- The user turns this ring through 180° to focus a camera lens. Sizes z run forward from the camera flange, at infinity.
- It turns with a sleeve 43 mm across, front end at z 19, with a 120° V-groove 1.4 mm wide centred at z 17.6. It must be lockable to the sleeve at any angle, without squeezing it out of round, and advances 0.375 mm with it.
- Fixed barrel behind: 51.2 mm across up to z 10, then a lip of 43.2 mm bore and 45.2 mm outside, up to z 15.9. Half the lip is cut down to z 12.4. The two end shoulders lie 1.5 mm off a diameter, usable from 21.6 to 21.9 mm radius.
- Aperture ring in front: a 41.2 mm skirt inside this ring, from z 21.5, widening at z 31.2. Focusing moves it 4.375 mm forward.
- Stops must take 2 N m from the hand.
- Outside at most 52 mm; dust must stay out.

Starting from the sleeve, the bore is 43.06 mm and a step rests on the sleeve's front end. Three M1.6 threaded holes at z 17.7 take cone-point screws. They sit 0.1 mm ahead of the groove's centre, so the points press on its front flank and pull the ring back onto the step. Light tightening is enough and keeps the sleeve round.

A 3 mm wide lug inside the ring meets the barrel's shoulders, so the hand's torque against the stops never reaches those screws. It carries 92 N, and 0.75 mm fillets, the radius of the cutter, strengthen its root.

The rear band overlaps the lip with 0.15 mm clearance. A thin nose runs forward to z 30.6 over the aperture skirt. Both close the gaps to dust.

The ring is turned from aluminium 6061-T6 and anodised black. The grip is 48 mm across, with 114 milled flutes 1.3 mm apart.

The model, in FreeCAD:

```python
"""Focus ring."""

import FreeCAD as App
import Part
from FreeCAD import Vector

FIT = 0.03
EDGE = 0.2  # chamfer
RIB_CUTTER, RIB_DEPTH = 1.5, 0.2
SCREW_D = 1.6
BARREL_Z = 10
LIP_R, LIP_Z = 22.6, 15.9  # the barrel's lip, which carries the stop shoulders
FIXED_R = 21.5
STOP_AT = 90
STOP_W = 3
STOP_Z = 12.8
SLEEVE_Z = 19
BAND_R, GRIP_R, GRIP_Z, GRIP_BEVEL, GRIP_RIBS = 23.7, 24, (16.9, 25.7), 0.3, 114
NOSE_R, NOSE_Z = 21.6, 30.6
BAND_Z, BAND_BORE, BAND_STEP = BARREL_Z + 0.2, LIP_R + 0.15, LIP_Z + 0.3
GRUB_ANGLES = [-96 + k * 120 for k in range(3)]
GRUB_Z = 17.7
SKIRT_R = 20.6

ORIGIN, AXIS = Vector(0, 0, 0), Vector(0, 0, 1)

# half section, (r, z)
section = [
    (BAND_BORE, BAND_Z + EDGE),
    (BAND_BORE + EDGE, BAND_Z),
    (BAND_R - EDGE, BAND_Z),
    (BAND_R, BAND_Z + EDGE),
    (BAND_R, GRIP_Z[0]),
    (GRIP_R, GRIP_Z[0]),
    (GRIP_R, GRIP_Z[1] - GRIP_BEVEL),
    (GRIP_R - GRIP_BEVEL, GRIP_Z[1]),
    (NOSE_R, GRIP_Z[1]),
    (NOSE_R, NOSE_Z - EDGE),
    (NOSE_R - EDGE, NOSE_Z),
    (SKIRT_R + 0.15, NOSE_Z),
    (SKIRT_R + 0.15, SLEEVE_Z),
    (FIXED_R + FIT, SLEEVE_Z),
    (FIXED_R + FIT, STOP_Z),
    (BAND_BORE, STOP_Z),
]
outline = Part.makePolygon([Vector(r, 0, z) for r, z in section + section[:1]])
ring = Part.Face(outline).revolve(ORIGIN, AXIS, 360)

# recess that leaves the stop standing
stop = Part.makeBox(
    8, STOP_W, BAND_STEP - STOP_Z, Vector(BAND_BORE - 4, -STOP_W / 2, STOP_Z)
).rotated(ORIGIN, AXIS, STOP_AT)
recess = Part.makeCylinder(BAND_BORE, BAND_STEP - STOP_Z, Vector(0, 0, STOP_Z)).cut(stop)
# upright edges where the stop meets the bore
corners = [
    e for e in recess.Edges
    if e.BoundBox.ZLength > 1 and e.BoundBox.YMin > BAND_BORE - 1
]
recess = recess.makeFillet(RIB_CUTTER / 2, corners)
ring = ring.cut(recess).removeSplitter()

flute = Part.makeCylinder(
    RIB_CUTTER / 2,
    GRIP_Z[1] - GRIP_Z[0],
    Vector(GRIP_R - RIB_DEPTH + RIB_CUTTER / 2, 0, GRIP_Z[0]),
)
flutes = [flute.rotated(ORIGIN, AXIS, k * 360 / GRIP_RIBS) for k in range(GRIP_RIBS)]
ring = ring.cut(flutes)

grub_hole = Part.makeCylinder(SCREW_D / 2, 3, Vector(GRIP_R, 0, GRUB_Z), Vector(-1, 0, 0))
for angle in GRUB_ANGLES:
    ring = ring.cut(grub_hole.rotated(ORIGIN, AXIS, angle))

result = ring
Part.show(result)
```
